An optical encoder on the back of an 86 mm square motor needs a cover against dust and knocks, at 20,000 a year. Behind its mounting holes the motor's corners are cut back to 28 mm from the middle planes, and the cover must leave them as free. Taking the motor's back face as zero, the encoder's board, reader and wires reach 20 mm to the rear; a centring rim stands 2.6 mm high, 39.25 mm from the axis at the sides and 37.75 at the top; a 1 mm rubber gasket outside it should be squeezed to 0.8 mm; and M3 screws enter the motor at (24.5, 38.5), right and up as seen from behind, and its quarter turns, with 9 mm of thread. On top, wires come in through an opening 22 mm wide that must run back to about 15 mm, under a small cable cover with two M2.5 screws at 13.3 mm, 15.5 mm to each side.

A gasket squeezed by screw torque alone would vary, so the housing has to stop on metal. Four ribs run down the side walls and end 1.8 mm inside the mouth. They land on the 2.6 mm rim and leave the gasket its 0.8 mm.

I die-cast it in A380, since a thin drafted shell with ribs needs hardly any machining: only the screw holes are drilled and tapped. The side walls are 3.5 mm at the mouth. The top wall is 5 mm, to give the cable cover's M2.5 screws enough thread.

The shell is 24.2 mm long with a 2.5 mm floor, which leaves at least 2.5 mm behind the encoder and its wires. A low cone on the back adds 3 mm, and is hollow inside. The M3 heads sit in open corners 2.5 mm deep, so M3 x 30 screws get 7.5 mm of thread. The lead notch is open at the mouth, so the die needs no slide for it.

The part in build123d (millimetres):

```python
"""Encoder housing. z = 0 is its mouth, 0.8 mm behind the motor's back face.
Z runs to the rear and Y up; X points right as seen from behind."""

from functools import cache
from math import cos, hypot, radians, sin, tan
from build123d import *

FRAME = 86
HALF = FRAME / 2
RELIEF, RELIEF_R, EDGE_R = 28, 6, 2.5  # corner reliefs behind the mounting holes
FRONT_L, REAR_L, HOUSING_L = 19.5, 15.5, 24.2
CROWN_H, CROWN_FOOT, CROWN_TOP = 3, 39.5, 25  # low cone on the housing's back
SCREW_ACROSS, SCREW_OUT = 24.5, 38.5  # tie screws on one side of each corner, housing screws on the other
HOUSING_HOLE = 3.4
HOUSING_NOTCH = 7.6
HOUSING_SEAT = 2.5
SMALL_D = 2.5
DRAFT_OUT = 0.6
DRAFT_IN = 2
SHUT_OFF = 3.5
STOCK = 0.4
ROOM_FLAT, ROOM_SLANT, ROOM_R, FLOOR_R = 39.5, 38, 1.9, 1  # the inside of a shell, from the axis
PLAIN_CORNER = 24.5
BOSS_CORNER = 21
HOUSING_PAD = 18.5
WALL = 2.5
NOTCH_W = 22
NOTCH_DOWN = 26
NOTCH_TO = 14.5
RIM_H = 2.6
STOP_W, STOP_IN, STOP_PITCH = 5, 37.3, 30  # the housing's ribs seat on the rim, and set the gasket's squeeze
SHEET, STATOR_SHEETS = 0.5, 168
STACK = SHEET * STATOR_SHEETS
GASKET_GAP = 0.8
COVER_SCREW_PITCH = 20
COVER_SCREW_SPAN = 31
STACK_AT = FRONT_L
REAR_AT = STACK_AT + STACK
BACK_AT = REAR_AT + REAR_L
HOUSING_AT = BACK_AT + GASKET_GAP
COVER_AT = 122.3  # the cable cover's middle; names in _AT count from the motor's front mounting face


def turned(point, angle):
    x, y = point
    return x * cos(radians(angle)) - y * sin(radians(angle)), x * sin(radians(angle)) + y * cos(radians(angle))


QUARTERS = (0, 90, 180, 270)
HOUSING_SPOTS = [turned((SCREW_ACROSS, SCREW_OUT), a) for a in QUARTERS]
BASE = (Align.CENTER, Align.CENTER, Align.MIN)


def level(z):
    return Plane.XY.offset(z)


def lean(depth, angle=DRAFT_IN):
    """How far a drafted wall moves in over that depth."""
    return depth * tan(radians(angle))


def ring(points):
    """A half section of (radius, z) corners, ready to revolve about Z."""
    with BuildSketch(Plane.XZ) as section:
        Polygon(*points, align=None)
    return section.sketch


def rounded(corners, z=0):
    """A sketch of (x, y, radius) corners."""
    with BuildSketch(level(z)) as outline:
        Polygon(*[c[:2] for c in corners], align=None)
        for radius in sorted({c[2] for c in corners} - {0}):
            spots = [c[:2] for c in corners if c[2] == radius]
            fillet([v for v in outline.vertices() if any(hypot(v.X - x, v.Y - y) < 1e-4 for x, y in spots)], radius)
    return outline.sketch


def frame_corners(back=0):
    """The motor's section: a square with four relieved corners."""
    flat, wall = HALF - back, RELIEF - back
    quarter = [(flat, wall, EDGE_R - back), (wall, wall, RELIEF_R + back), (wall, flat, EDGE_R - back)]
    return [(*turned(c[:2], a), c[2]) for a in QUARTERS for c in quarter]


def room_corners(tie_side, housing_side, top=ROOM_FLAT, back=0):
    """The inside of a shell. Each flat ends early where a screw runs; the top wall may be thicker, for the cover's screws."""
    reach, corners = (ROOM_SLANT - back) * 2 ** 0.5, []
    first, second = tie_side - back, housing_side - back
    for a in QUARTERS:
        start, end = (top if a == 90 else ROOM_FLAT) - back, (top if a == 0 else ROOM_FLAT) - back
        corners += [(*turned(c, a), ROOM_R) for c in ((start, first), (reach - first, first), (second, reach - second), (second, end))]
    return corners


def hollow(corners, mouth, depth, way):
    """What a die's core takes out of a shell: drafted, with a round edge at the floor."""
    with BuildPart() as core:
        extrude(rounded(corners, mouth), amount=way * depth, taper=DRAFT_IN)
        fillet(core.faces().sort_by(Axis.Z)[-1 if way > 0 else 0].edges(), FLOOR_R)
    return core.part


def core_pin(diameter, mouth, end):
    """A drafted pin of a die, that wide at its mouth."""
    with BuildPart() as pin:
        revolve(ring([(0, mouth), (diameter / 2, mouth), (diameter / 2 - lean(abs(end - mouth)), end), (0, end)]), Axis.Z)
    return pin.part


def cover_screw_holes(z):
    """Tapped through the top wall of a shell."""
    with BuildPart() as holes:
        with Locations(*[Location((side * COVER_SCREW_SPAN / 2, HALF + 1, z), (90, 0, 0)) for side in (-1, 1)]):
            Cylinder(SMALL_D / 2, HALF + 3 - ROOM_SLANT, align=BASE)
    return holes.part


def lead_notch(mouth, depth):
    with BuildPart() as notch:
        with BuildSketch(level(mouth)):
            with Locations((0, NOTCH_DOWN)):
                RectangleRounded(NOTCH_W, HALF, 2, align=(Align.CENTER, Align.MIN))
        extrude(amount=depth, taper=SHUT_OFF)
        fillet(notch.faces().sort_by(Axis.Z)[-1 if depth > 0 else 0].edges(), FLOOR_R)
    return notch.part


def housing_notch():
    return lead_notch(0, NOTCH_TO)


HOUSING_ROOM = room_corners(PLAIN_CORNER, BOSS_CORNER, top=ROOM_SLANT)


@cache
def encoder_housing_casting():
    floor, seat = HOUSING_L - WALL, HOUSING_L - HOUSING_SEAT
    with BuildPart() as housing:
        extrude(rounded(frame_corners()), amount=HOUSING_L, taper=DRAFT_OUT)
        fillet(housing.faces().sort_by(Axis.Z)[-1].edges(), FLOOR_R)
        with Locations((0, 0, HOUSING_L)):
            Cone(CROWN_FOOT, CROWN_TOP, CROWN_H, align=BASE)
        with BuildSketch(level(HOUSING_L)):  # the screws' heads lie in open corners
            with PolarLocations(0, 4):
                with Locations((SCREW_ACROSS - HOUSING_NOTCH / 2, SCREW_OUT - HOUSING_NOTCH / 2)):
                    RectangleRounded(2 * HOUSING_NOTCH, 2 * HOUSING_NOTCH, HOUSING_NOTCH / 2, align=Align.MIN)
        extrude(amount=-HOUSING_SEAT, taper=2.5 * DRAFT_IN, mode=Mode.SUBTRACT)
        add(hollow(HOUSING_ROOM, 0, seat - WALL, 1), mode=Mode.SUBTRACT)
        add(hollow(room_corners(PLAIN_CORNER, HOUSING_PAD, top=ROOM_SLANT), 0, floor, 1), mode=Mode.SUBTRACT)
        with Locations((0, 0, floor)):
            Cone(ROOM_SLANT - WALL, CROWN_TOP - WALL, CROWN_H, align=BASE, mode=Mode.SUBTRACT)
        rib_l = floor - (RIM_H - GASKET_GAP)
        with BuildSketch(level(floor)):  # stop ribs
            with GridLocations(2 * ROOM_FLAT, STOP_PITCH, 2, 2):
                RectangleRounded(2 * (ROOM_FLAT - STOP_IN + lean(rib_l)), STOP_W + 2 * lean(rib_l), 1.5)
        extrude(amount=-rib_l, taper=DRAFT_IN)
        add(housing_notch(), mode=Mode.SUBTRACT)
        with Locations(*HOUSING_SPOTS):
            add(core_pin(HOUSING_HOLE - STOCK / 2, 0, seat / 3), mode=Mode.SUBTRACT)
            add(core_pin(HOUSING_HOLE - STOCK / 2, seat, seat * 2 / 3), mode=Mode.SUBTRACT)
    return housing.part


with BuildPart() as housing:
    add(encoder_housing_casting())
    with Locations(*HOUSING_SPOTS):
        Hole(HOUSING_HOLE / 2)
    add(cover_screw_holes(COVER_AT + COVER_SCREW_PITCH / 2 - HOUSING_AT), mode=Mode.SUBTRACT)

result = housing.part
```
